Last gear of a toy car's drive, fitted inside a moulded wheel and turning with it. Datum: the inner end of the wheel's hub, z outward, mm.

The hub is 16.4 across, a little less at its end. Three keys, 120° apart and 1.4 wide, reach a radius of 9.8. At z 5 they widen into shoulders out to radius 12.5. A fixed thrust washer, 13.3 to 19.4 across, lies at z −0.3 when the wheel is centred. The gear must slide on by hand and be held between shoulders and washer.

A nylon pinion drives it: 12 teeth, module 0.8, 20°, shift +0.3 module, centre distance 20, teeth from z −0.7 to 5.6. The reduction is 3.17:1. Wheel torque reaches 0.2 N m in a reversal. Grease is used and the place is mostly dust-free. One drive wheel a side makes 100,000 a year.

3.17 × 12 gives 38 teeth, shifted by −0.3 module to keep the 20 mm centres. The gear is 5 mm thick, filling the space up to the shoulders, and stays within the pinion's length as the wheel floats. Tooth force is 0.2 / 0.0152 = 13 N. Acetal runs well against the nylon pinion, and making the gear apart from the wheel lets each have its own plastic.

The bore is 16.5 mm, 0.1 mm over the hub, so the gear runs true but still slides on. The keyways are 1.6 mm wide and reach radius 10. They would cut through the 19.8 mm hub, so a rounded pad backs each one and leaves 1.5 mm behind it.

Elsewhere both faces are hollowed to a 1.4 mm web, which keeps the walls even and the moulded teeth round. The hub's inner face meets the washer.

CAD program (FreeCAD, mm):

```python
"""Wheel gear. A toothed ring that slides on the drive wheel's three keys, captive between their shoulders and the inner thrust washer.
Its gates face the wheel's web, between the shoulders; the hub's taper leads it on."""

import FreeCAD as App
import Part
from FreeCAD import Vector
from math import acos, cos, pi, radians, sin, tan

RIB = 1.2
ROOT_ROUND = 0.4  # inside corners
HUB_D = 16.4
KEYS = 3
KEY_WIDTH = 1.4
KEY_R = 9.8
THIRD = (0.8, 12, 38)
PRESSURE_ANGLE, SHIFT, BACKLASH = 20, 0.3, 0.2  # shift and backlash in modules
GEAR_PLAY = 0.1
RUN = 0.2  # the keyways' play, on their width and on their radius
GEAR_WEB, GEAR_RIM = 1.4, 1.4
WHEEL_GEAR_FACE, WHEEL_GEAR_HUB = 5, 19.8
ORIGIN, X, Z = Vector(0, 0, 0), Vector(1, 0, 0), Vector(0, 0, 1)


def lean(height, angle):
    """How far a drafted face moves over its height."""
    return abs(height) * tan(radians(angle))


def gear_outline(stage, pinion):
    """The involute teeth of a stage's pinion or wheel, with round roots; one tooth points along x."""
    module, teeth, shift = stage[0], stage[1 if pinion else 2], SHIFT if pinion else -SHIFT
    angle, pitch_r = radians(PRESSURE_ANGLE), module * teeth / 2
    base_r, tip_r, root_r = pitch_r * cos(angle), pitch_r + module * (1 + shift), pitch_r - module * (1.25 - shift)
    start_r = max(base_r, root_r + 0.35 * module)
    involute = lambda a: tan(a) - a
    half = lambda r: (pi / 2 + 2 * shift * tan(angle) - BACKLASH / 2) / teeth + involute(angle) - involute(acos(base_r / r))
    polar = lambda r, a: Vector(r * cos(a), r * sin(a), 0)
    flank, step = (start_r, (start_r + tip_r) / 2, tip_r), 2 * pi / teeth
    edges = []
    for a in (k * step for k in range(teeth)):
        edges += [
            Part.Arc(*[polar(r, a - half(r)) for r in flank]).toShape(),
            Part.LineSegment(polar(tip_r, a - half(tip_r)), polar(tip_r, a + half(tip_r))).toShape(),
            Part.Arc(*[polar(r, a + half(r)) for r in flank[::-1]]).toShape(),
            Part.Arc(polar(start_r, a + half(start_r)), polar(root_r, a + step / 2), polar(start_r, a + step - half(start_r))).toShape(),
        ]
    return Part.Face(Part.Wire(edges))


def coring(stage, hub_d, start, face):
    """The two ring-shaped hollows that leave a wheel its hub, web and rim."""
    rim_r, depth = stage[0] * (stage[2] / 2 - 1.25 - SHIFT) - GEAR_RIM, (face - GEAR_WEB) / 2
    slope = lean(depth, 10)
    ring = Part.makeCone(rim_r, rim_r - slope, depth).cut(Part.makeCone(hub_d / 2, hub_d / 2 + slope, depth))
    ring = ring.makeFillet(ROOT_ROUND, [e for e in ring.Edges if e.BoundBox.ZMin > depth - 0.01])
    ring = ring.rotated(ORIGIN, Z, 180)  # the seam falls inside a keyway's boss
    ring.translate(Vector(0, 0, start))
    return [ring, ring.rotated(Vector(0, 0, start + face / 2), X, 180)]


def at_keys(shape):
    """Copies of a shape, one for each key; the first key is on -x."""
    return [shape.rotated(ORIGIN, Z, k * 360 / KEYS) for k in range(KEYS)]


gear = gear_outline(THIRD, False).extrude(Vector(0, 0, WHEEL_GEAR_FACE))
for hollow in coring(THIRD, WHEEL_GEAR_HUB, 0, WHEEL_GEAR_FACE):
    gear = gear.cut(hollow)

boss = Part.makeCylinder(KEY_WIDTH / 2 + RIB, WHEEL_GEAR_FACE, Vector(-(KEY_R - RUN), 0, 0))
gear = gear.fuse(at_keys(boss)).removeSplitter()

bore = Part.makeCylinder((HUB_D + GEAR_PLAY) / 2, WHEEL_GEAR_FACE)
gear = gear.cut(bore.rotated(ORIGIN, Z, 180))  # the seam falls inside a keyway

keyway = Part.makeBox(KEY_R + RUN, KEY_WIDTH + RUN, WHEEL_GEAR_FACE, Vector(-(KEY_R + RUN), -(KEY_WIDTH + RUN) / 2, 0))
for slot in at_keys(keyway):
    gear = gear.cut(slot)

result = gear.removeSplitter()
Part.show(result)
```
